Inside a vacuum chamber, a sensor lead with an eyelet is screwed to the end of a Type K nickel-chromium thermocouple wire. Please design the terminal that makes this possible.

With the wire's end as datum:

- The wire is 1.3 mm in diameter and straight for far more than 30 mm behind the datum. The terminal is spot welded to it.
- The terminal's tip is 6 mm beyond the datum. An M2 or 2-56 screw and nut must fit there, clear of the wire.
- A parallel conductor of the other polarity has its near edge 6.3 mm from this wire's centreline. Keep at least 3 mm away from it.

It carries microamps, and the only real load is tightening the screw. It sees 1e-10 mbar and 450 °C bakes, and its metal must match the wire's. 5,000 are needed each year.

A flat strip gives a screw face and lies along a round wire for spot welding. It is the wire's own Type K positive alloy, about 90% nickel and 10% chromium, so the circuit meets no second metal; heater nichrome, with about 20% chromium, would be one. It is bare and is blanked from 0.8 mm strip in one stroke. Bare metal with a through hole traps no gas.

The head is 6.0 mm long and 4.7 mm wide, and the wire stops where it ends, so screw and nut sit flat. Its edge stays 3.95 mm from the neighbouring conductor. The 2.6 mm hole clears both screws. It leaves 1.05 mm of metal on each side, more than the strip's thickness, so the web survives punching.

Behind the head a 2.4 mm wide shank runs 21.5 mm along the wire. Its far end is rounded, and the corners of the head have a 0.3 mm radius.

The model, in build123d:

```python
"""Positive tab: x runs from the head's tip back along the wire, whose end is at x = HEAD_L; the face at z = 0 lies on the wire."""

from build123d import *

BLADE_T = 0.8
BLADE_W = {"Positive": 2.4, "Negative": 3.2}
TIP_FLAT = 0.2
STRIP_R = 0.3
WAIST_AT, WAIST_R, WAIST_DEPTH = 5.0, 6.0, 0.35
TAB_L, HEAD_L, HEAD_W, TAB_HOLE = 27.5, 6.0, 4.7, 2.6
FROM_LEFT = (Align.MIN, Align.CENTER)


def shank(pole, length):
    """The tab's round-nosed strip; only one of the negative alloy gets a waist."""
    with BuildSketch(mode=Mode.PRIVATE) as strip:
        Rectangle(length, BLADE_W[pole], align=FROM_LEFT)
        fillet(strip.vertices().group_by(Axis.X)[-1], (BLADE_W[pole] - TIP_FLAT) / 2)
        if pole == "Negative":
            with Locations((length - WAIST_AT, 0)), GridLocations(0, BLADE_W[pole] + 2 * (WAIST_R - WAIST_DEPTH), 1, 2):
                Circle(WAIST_R, mode=Mode.SUBTRACT)
    return strip.sketch


pole = "Positive"

with BuildPart() as tab:
    with BuildSketch() as flat:
        add(shank(pole, TAB_L))
        Rectangle(HEAD_L, HEAD_W, align=FROM_LEFT)
        fillet(flat.vertices().filter_by_position(Axis.X, 0, HEAD_L), STRIP_R)
        with Locations((HEAD_L / 2, 0)):
            Circle(TAB_HOLE / 2, mode=Mode.SUBTRACT)
    extrude(amount=BLADE_T)

result = tab.part
```
